Customers bond this gear on their own motor's shaft, then push the motor into a gearhead without seeing the gears meet. Distances count from the motor's face.
- Motor shaft: plain, 2 mm, ending 7.5 to 8.2 mm out.
- Planets: three of 30 teeth (module 0.2, 20 degrees, shift -0.1, tips 6.3 mm), 4.6 mm off centre, from 5.6 to 8.1 mm.
- Stage ratio 5.75 with a fixed ring of 76 teeth.
- The gear enters through a 4.4 mm hole. A carrier turns at 8.2 mm.
- Torque: 5.2 mN m at 5,000 rpm; 10.5 mN m at standstill.
- Our gear cutters start at module 0.3.
- 50,000 a year, packed loose.

The ratio asks for 76 / 4.75 = 16 teeth. At module 0.2 they are too fine for our cutters, so the gear is metal moulded in 42CrMo4, hardened and blackened. Moulding also forms the tooth ends, which are pointed over 0.2 mm at the front to slip between the planets' teeth.

The teeth are 2 mm long and sit at 5.9 to 7.9 mm, inside the planets' width and 0.3 mm short of the carrier. Behind them a plain collar, 0.6 mm long, adds length for the bond. On the shortest motor shaft 2.2 mm is still held, and 10.5 mN m then loads the adhesive with 10.5 / (π x 2 x 2.2 x 1) = 0.8 MPa.

The 2 mm bore is reamed. It leaves 0.37 mm of steel under the tooth roots and 0.35 mm in the 2.7 mm collar. Tips of 3.6 mm pass the entry hole with 0.4 mm all round.

The model, in CadQuery:

```python
"""Pinion. First sun, bonded on the motor's shaft with its collar toward the motor; z = 0 is the collar's rear end, 5.3 mm from the motor's face."""

from math import acos, cos, degrees, hypot, pi, radians, sin, tan
import cadquery as cq

DEDENDUM, ROOT_FILLET = 1.25, 0.3  # shares of the module
MODULE, PRESSURE_ANGLE = 0.2, 20
TEETH, SHIFT, THINNING, TIP_D = 16, 0.1, 0.025, 3.6  # thinning comes off each tooth
TOOTH_CHAMFER = 0.15
TOOTH_POINT_L, TOOTH_POINT_ANGLE = 0.3, 35  # pinion and first planets meet with pointed tooth ends, and so find their mesh
PINION_W, PINION_BORE, COLLAR_L = 2, 2, 0.6  # bonded on a 2 mm motor shaft that stands 7.5 to 8.2 out
COLLAR_D = 2.7

ROOT_D = MODULE * (TEETH + 2 * (SHIFT - DEDENDUM))


def polar(radius, angle):
    return radius * cos(radians(angle)), radius * sin(radians(angle))


def gear_teeth(length):
    """Involute teeth, filleted at the root and a little over their tips, which the blank then sets."""
    alpha, fillet_r, pitch = radians(PRESSURE_ANGLE), ROOT_FILLET * MODULE, 360 / TEETH
    base = MODULE * TEETH / 2 * cos(alpha)
    at_base = (pi / 2 + 2 * SHIFT * tan(alpha) - THINNING / MODULE) / TEETH + tan(alpha) - alpha

    def half(radius):
        roll = acos(min(base / radius, 1))
        return degrees(at_base - tan(roll) + roll)

    inner, outer = ROOT_D / 2, TIP_D / 2 + 0.01
    foot = max(base, inner + 1.1 * fillet_r)
    middle = (foot + outer) / 2
    outline = cq.Workplane("XY").moveTo(*polar(inner, -half(foot)))
    for i in range(TEETH):
        a = i * pitch
        outline = (
            outline.lineTo(*polar(foot, a - half(foot)))
            .threePointArc(polar(middle, a - half(middle)), polar(outer, a - half(outer)))
            .threePointArc(polar(outer, a), polar(outer, a + half(outer)))
            .threePointArc(polar(middle, a + half(middle)), polar(foot, a + half(foot)))
            .lineTo(*polar(inner, a + half(foot)))
            .threePointArc(polar(inner, a + pitch / 2), polar(inner, a + pitch - half(foot)))
        )
    return (
        outline.close()
        .extrude(length)
        .edges("|Z")
        .filter(lambda e: abs(hypot(e.Center().x, e.Center().y) - inner) < 1e-4)
        .fillet(fillet_r)
    )


def tooth_points(z, way):
    """What comes off both flanks of a tooth to point its end at height z; way is 1 if the tooth runs upward from there, else -1."""
    land, root = MODULE / 10, ROOT_D / 2
    wide = land + TOOTH_POINT_L * tan(radians(TOOTH_POINT_ANGLE))
    wedges = cq.Workplane("YZ", origin=(root + ROOT_FILLET * MODULE, 0, 0))
    for side in (-1, 1):
        wedges = wedges.polyline([(side * land, z), (side * wide, z), (side * wide, z + way * TOOTH_POINT_L)]).close()
    return wedges.extrude(TIP_D / 2 - root)


# Its module is finer than the shop's hobs, so it is metal moulded
tip, c, bore, length = TIP_D / 2, TOOTH_CHAMFER, PINION_BORE / 2, COLLAR_L + PINION_W
blank = (
    cq.Workplane("XZ")
    .polyline([(bore, 0), (COLLAR_D / 2, 0), (COLLAR_D / 2, COLLAR_L), (tip - c, COLLAR_L), (tip, COLLAR_L + c),
               (tip, length - c), (tip - c, length), (bore, length)])
    .close()
    .revolve(360, (0, 0, 0), (0, 1, 0))
)
pinion = gear_teeth(length).intersect(blank)
wedges = tooth_points(length, -1)
for i in range(TEETH):
    pinion = pinion.cut(wedges.rotate((0, 0, 0), (0, 0, 1), i * 360 / TEETH))

result = pinion
```
